- A coloured armour plate on top of each shoulder of a toy robot; it also covers the seam between the shoulder's front and back shells.
- Datum: shoulder axis at the block's inner face; x outward, y back, z up. The seam is at y = 0.
- The block is rounded, about 44 mm from front to back. Its top stands at z = 22.5 for x = 4, 19.5 for x = 12, 16 for x = 22 and 12 for x = 29. Front and back are alike.
- A 3.6 mm hole goes down through the 1.8 mm top wall at x = 16, y = 0.
- The arm turns about x, past the torso at x = 0 and under the head; stay within 34 mm of the axis.
- First to hit the floor in many falls from 0.85 m.
- 200,000 a year, half for left and half for right arms.

The block is alike in front and behind, so a cap that is symmetrical about the seam fits either arm when turned round. One mould then makes all 200,000.

The plate follows the block at 0.15 mm, the room for cement, and stands 2 mm proud, which makes it 1.85 mm thick. A field in the middle rises another 0.8 mm. The edges slope by 9 degrees, which looks like armour and releases easily from the mould. The lower edge falls toward the outside, so that the cap wraps over the top and some way down front and back. A fall then presses it against the block over a wide area.

A single 3.5 mm peg enters the hole and places it; the wrapped shape stops it turning. With the raised field the cap stays below 28 mm from the axis, clear of the head.

It is injection moulded in blue ABS, tough enough for knocks, and cemented to a block of the same plastic.

The part in FreeCAD (millimetres):

```python
"""Shoulder cap."""

import math
import FreeCAD as App
import Part
from FreeCAD import Vector

OUTWARD = App.Placement(Vector(0, 0, 0), App.Rotation(Vector(0, 0, 1), Vector(1, 0, 0), Vector(0, 1, 0)))  # rows that run along x
SKIN_DRAFT = 1.5
LEAD_IN = 0.3
TRIM_GAP = 0.15
PEG_D = 3.5
SHOULDER = ((-2, -20, 20, 19, 19, 2.6, 2.6), (1, -22, 22, 21, 21, 2.6, 2.6), (4, -22.7, 22.5, 22, 22, 2.6, 2.6), (12, -22, 19.5, 22, 22, 2.7, 2.7), (22, -20, 16, 21.5, 21.5, 2.8, 2.8),
            (29, -15, 12, 19, 19, 2.8, 2.8), (36, -8, 7, 13, 13, 2.6, 2.6))
SHOULDER_CAP, SHOULDER_CAP_EDGE, SHOULDER_CAP_PEG = (2.5, 30, -30, 30), ((0, 16.8), (34, 7.8)), (16, 0)


def sin(degrees):
    return math.sin(math.radians(degrees))


def cos(degrees):
    return math.cos(math.radians(degrees))


def tan(degrees):
    return math.tan(math.radians(degrees))


def rectangle(u0, u1, v0, v1, r, w):
    """A rectangle as a wire at the height w, with its corners rounded by r."""
    if not r:
        return Part.makePolygon([Vector(u0, v0, w), Vector(u1, v0, w), Vector(u1, v1, w), Vector(u0, v1, w), Vector(u0, v0, w)])
    centres = [(u0 + r, v0 + r, 180), (u1 - r, v0 + r, 270), (u1 - r, v1 - r, 0), (u0 + r, v1 - r, 90)]
    corners = [[Vector(u + r * cos(a + t), v + r * sin(a + t), w) for t in (0, 45, 90)] for u, v, a in centres]
    edges = []
    for corner, following in zip(corners, corners[1:] + corners[:1]):
        edges.append(Part.Arc(*corner).toShape())
        edges.append(Part.LineSegment(corner[-1], following[0]).toShape())
    return Part.Wire(edges)


def pad(u0, u1, v0, v1, r, root, tip, draft):
    """The rectangle at the height root, narrowing toward tip."""
    inset = abs(tip - root) * tan(draft)
    tip_r = max(r - inset, 0.2) if r else 0
    return Part.makeLoft([rectangle(u0, u1, v0, v1, r, root),
                          rectangle(u0 + inset, u1 - inset, v0 + inset, v1 - inset, tip_r, tip)], True, True)


def peg(at, d, root, tip):
    """A straight peg that points down, with a lead-in at its tip."""
    shank = Part.makeCylinder(d / 2, root - tip - LEAD_IN, Vector(*at, tip + LEAD_IN))
    return shank.fuse(Part.makeCone(d / 2 - LEAD_IN, d / 2, LEAD_IN, Vector(*at, tip)))


def between(rows, run, s):
    k = min(max(sum(r <= s for r in run), 1), len(rows) - 1)
    t = (s - run[k - 1]) / (run[k] - run[k - 1])
    return tuple(a + (b - a) * t for a, b in zip(rows[k - 1], rows[k]))


def totals(steps):
    run = [0]
    for step in steps:
        run.append(run[-1] + step)
    return run


def lengths(rows):
    return totals(math.hypot(b[0] - a[0], max(abs(q - p) for p, q in zip(a[1:5], b[1:5]))) for a, b in zip(rows, rows[1:]))


def stations(rows, inset):
    """Close rows on curves that pass through the given ones without overshoot, moved in by inset square to each curve."""
    run = lengths(rows)
    steps = [b - a for a, b in zip(run, run[1:])]
    rates = [[(q - p) / h for p, q in zip(a, b)] for a, b, h in zip(rows, rows[1:], steps)]
    slopes = [rates[0], *([2 * p * q / (p + q) if p * q > 0 else 0 for p, q in zip(a, b)] for a, b in zip(rates, rates[1:])), rates[-1]]
    fine = [tuple((1 + 2 * t) * (1 - t) ** 2 * a + t * (1 - t) ** 2 * h * p + t * t * (3 - 2 * t) * b + t * t * (t - 1) * h * q for a, b, p, q in zip(rows[k], rows[k + 1], slopes[k], slopes[k + 1]))
            for k, h in enumerate(steps) for t in (i / 12 for i in range(12))] + [rows[-1]]
    first, last = fine[0][0], fine[-1][0]
    places = [first + inset + (r[0] - first) * (1 - 2 * inset / (last - first)) for r in fine]
    columns = []
    for i, out in ((1, -1), (2, 1), (3, 1), (4, 1)):
        curve = []
        for a, r, b in zip(fine[:1] + fine, fine, fine[1:] + fine[-1:]):
            along, rise = b[0] - a[0], out * (b[i] - a[i])
            curve.append((r[0] + inset * rise / math.hypot(along, rise), out * r[i] - inset * along / math.hypot(along, rise)))
        found = [[p[1] + (q[1] - p[1]) * (v - p[0]) / (q[0] - p[0]) for p, q in zip(curve, curve[1:]) if min(p[0], q[0]) <= v < max(p[0], q[0])]
                 or [min(curve[0], curve[-1], key=lambda p: abs(p[0] - v))[1]] for v in places]
        columns.append([out * (min if inset > 0 else max)(sizes) for sizes in found])
    return [(v, *sizes, *r[5:]) for v, r, *sizes in zip(places, fine, *columns)]


def arch(fine, run, s, side, inset):
    """The half section at s along the rows as (u, w) points; it starts a little past the parting, and leans in by the draft."""
    (v, u0, u1, *sizes), a, b = (between(fine, run, s + d) for d in (0, -1, 1))
    steep = min(math.hypot(1, max(abs(b[1] - a[1]), abs(b[2] - a[2])) / max(b[0] - a[0], 0.01)), 4)
    start, half, power = 0.8 + inset / 10, (u1 - u0) / 2, 2 / sizes[2 + (side < 0)]
    high = sizes[side < 0] + start
    lean = min(tan(SKIN_DRAFT) * steep * high, half / 2)
    turns = [(sin(k) ** power if 0 < k < 180 else 0, math.copysign(abs(cos(k)) ** power, cos(k))) for k in range(181)]
    return v, [((u0 + u1) / 2 + (half - lean * rise) * across, high * rise - start) for rise, across in turns]


def spaced(points, count):
    run = totals(math.dist(a, b) for a, b in zip(points, points[1:]))
    return [between(points, run, run[-1] * k / count) for k in range(count + 1)]


def skin(rows, placement, inset):
    """The smooth body through the rows."""
    fine = stations(rows, inset)
    run, wires = lengths(fine), []
    count = min(max(round(lengths(rows)[-1] / 4.5), 10), 32)
    for k in range(count + 1):
        loop = []
        for way in (1, -1):
            v, points = arch(fine, run, run[-1] * k / count, way, inset)
            points = [(points[0][0], 0), *(p for p in points if p[1] > 0.3), (points[-1][0], 0)]
            loop += [Vector(u, v, way * w) for u, w in spaced(points, 14)[::way][:-1]]
        curve = Part.BSplineCurve()
        curve.interpolate(Points=loop[21:] + loop[:21], PeriodicFlag=True, Parameters=[float(i) for i in range(29)])
        wires.append(Part.Wire([curve.toShape()]))
    body = Part.makeLoft(wires, True, False, False, 8)
    body.Placement = placement
    return body


def above(edge):
    """All that lies above a sloping edge, drawn on the front plane and running right through the piece."""
    (u0, v0), (u1, v1) = edge
    rise = (v1 - v0) / (u1 - u0)
    corners = [(-90, v0 + rise * (-90 - u0)), (90, v0 + rise * (90 - u0)), (90, 120), (-90, 120)]
    outline = Part.makePolygon([Vector(u, -90, v) for u, v in corners + corners[:1]])
    return Part.Face(outline).extrude(Vector(0, 180, 0))


cap = pad(*SHOULDER_CAP, 0, 3, 28, 9).common(skin(SHOULDER, OUTWARD, -2))
cap = cap.fuse(pad(7, 27.5, -12, 12, 5, 9, 26, 14).common(skin(SHOULDER, OUTWARD, -2.8)))
cap = cap.common(above(SHOULDER_CAP_EDGE))
cap = cap.cut(skin(SHOULDER, OUTWARD, -TRIM_GAP))
cap = cap.fuse(peg(SHOULDER_CAP_PEG, PEG_D, 19.6, 14.5))

result = cap
Part.show(result)
```
